- Three of these support the flat underside of a fuel cell stack on its fixture.
- Datum: the top of the fixture's aluminium plate, 12.7 mm thick. The stack's underside is 83.5 mm above it.
- The plate lies on a flat sheet, so nothing may project below it.
- The stack weighs 90 kg and is lowered by hoist. It may land on one post first.
- The stack's painted housing must not be scratched.
- Worn posts are changed at the line.
- 900 a year.

Metal would mark the housing, so the post is acetal: softer than the paint's backing, tough, and easy to turn from rod.

It is a plain cylinder of 36 mm, cut to 83.5 mm. If the whole stack lands on one post, 883 N presses on the smallest face, the foot. After its chamfer and thread that has about 860 mm², so the pressure is 1 MPa, little for acetal. The width also keeps the post steady if the stack comes down slightly sideways. Both ends have 1 mm chamfers, so no sharp rim meets the paint.

A countersunk M8 x 30 screw from below holds it and stays inside the plate. It reaches 17 mm into a thread 20 mm deep, long because plastic threads are weak. One screw is enough for a round post, which may turn without harm. To change a post, the fitter first has to lift the fixture plate off its sheet.

The model, in CadQuery:

```python
"""Rest post, drawn upside down: its threaded foot, which stands on the plate, is at z = 0, and the top that carries the stack is at z = -83.54."""

import cadquery as cq

T13 = 12.7
T16 = 15.88
PITCH = {3: 0.5, 4: 0.7, 5: 0.8, 6: 1, 8: 1.25, 10: 1.5, 12: 1.75}  # ISO 261
DECK_TOP = 272
PAD_T = 3
PALLET_Z = DECK_TOP + PAD_T
PALLET_TOP = PALLET_Z + T16
POST_H = 225
UPPER_Z = PALLET_TOP + POST_H
SHEET_T = 3
FIXTURE_Z = UPPER_Z + T16 + SHEET_T
FIXTURE_TOP = FIXTURE_Z + T13
REST_POST_D = 36
STACK_Z = (631, 903)


def tap_drill(m):
    return round(m - PITCH[m] + 0.01, 1)


def tapped(body, m, depth):
    """Blind threads, drilled three pitches deeper."""
    return (
        body.faces(">Z").workplane().hole(m, depth)
        .faces(">Z").workplane().hole(tap_drill(m), depth + 3 * PITCH[m])
    )


REST_POST_H = STACK_Z[0] - FIXTURE_TOP

post = (
    cq.Workplane("XY")
    .circle(REST_POST_D / 2)
    .extrude(-REST_POST_H)
    .edges("%CIRCLE")
    .chamfer(1)
)

result = tapped(post, 8, 20)
```
